Fertiliser and grain dust pack into the sunk screw heads round a robot's shoulder reducer, and we want them covered. The reducer's face is 395 mm across. It has 24 M10 socket heads in 17.5 mm counterbores on a 374 mm circle, each 1 mm below the face, and a recess inside 343 mm. Four M4 threads lie on the same 374 mm circle, at 45° to the level. A round boss on the arm, 305 mm across, turns 21 mm in front of the face, and a fixed stop passes outside at 205 mm radius. With the arm upright, a drilled mark on the boss points straight to the rear; fitters need a matching mark on the cover to set the axis to zero. 120 are needed each year.

Nothing loads this cover, so thin sheet will do: a flat ring of 3 mm DC01, cut by laser and painted.

It follows the reducer's face, 395 mm outside and 343 mm inside. The counterbores reach from 178 to 196 mm radius and the ring from 171.5 to 197.5 mm, so every head is hidden. Four 4.5 mm holes take the M4 screws, which sit midway between the large heads. With low button heads the stack stays near 5 mm, well short of the boss at 21 mm.

The zero mark is a notch in the inner edge, 4 mm wide and 5 mm deep, at the rear. The laser cuts it with the outline, so it can't be forgotten or drilled in the wrong place. Both round edges are broken by 0.5 mm, because the ring is too large to tumble and hands reach round it.

The model, in build123d:

```python
"""Guard ring."""

import math
from build123d import *

SHEET_3 = 3.04
EDGE_BREAK = 0.5  # on the open cut edges of pieces that are too large to tumble
CLEAR = {3: 3.4, 4: 4.5, 5: 5.5, 6: 6.6, 8: 9, 10: 11, 12: 13.5, 16: 17.5, 20: 22}
SHOULDER_FLANGE = 395
GUARD_HOLE = 343
SHOULDER_CIRCLE = 374
LOW = (Align.CENTER, Align.CENTER, Align.MIN)


def polar(radius, angle):
    return radius * math.cos(math.radians(angle)), radius * math.sin(math.radians(angle))


def around(circle, count, first=0):
    return [polar(circle / 2, first + 360 * k / count) for k in range(count)]


def rod(d, z0, z1, at=((0, 0),), mode=Mode.ADD, on=Plane.XY):
    with Locations(*(Location(on) * Pos(x, y, min(z0, z1)) for x, y in at)):
        Cylinder(d / 2, abs(z1 - z0), align=LOW, mode=mode)


def bore(d, z0, z1, at=((0, 0),), on=Plane.XY):
    rod(d, z0, z1, at, Mode.SUBTRACT, on)


def break_edges(*heights):
    """Chamfers the edges that the piece has so far at these heights."""
    chamfer([edge for z in heights for edge in edges().filter_by_position(Axis.Z, z - 0.01, z + 0.01)], EDGE_BREAK)


def rounded(width, height, radius, plane=Plane.XY, wall=0):
    with BuildSketch(plane, mode=Mode.PRIVATE) as section:
        RectangleRounded(width, height, radius)
        if wall:
            RectangleRounded(width - 2 * wall, height - 2 * wall, radius - wall, mode=Mode.SUBTRACT)
    return section.sketch


GUARD_SCREWS = around(SHOULDER_CIRCLE, 4, 45)

with BuildPart() as part:
    rod(SHOULDER_FLANGE, 0, SHEET_3)
    bore(GUARD_HOLE, 0, SHEET_3)
    break_edges(0, SHEET_3)
    extrude(rounded(10, 4, 1.5, Plane((-GUARD_HOLE / 2, 0, 0))), SHEET_3, mode=Mode.SUBTRACT)  # the boss's zero mark faces it with the upper arm upright
    bore(CLEAR[4], 0, SHEET_3, GUARD_SCREWS)

result = part.part
```
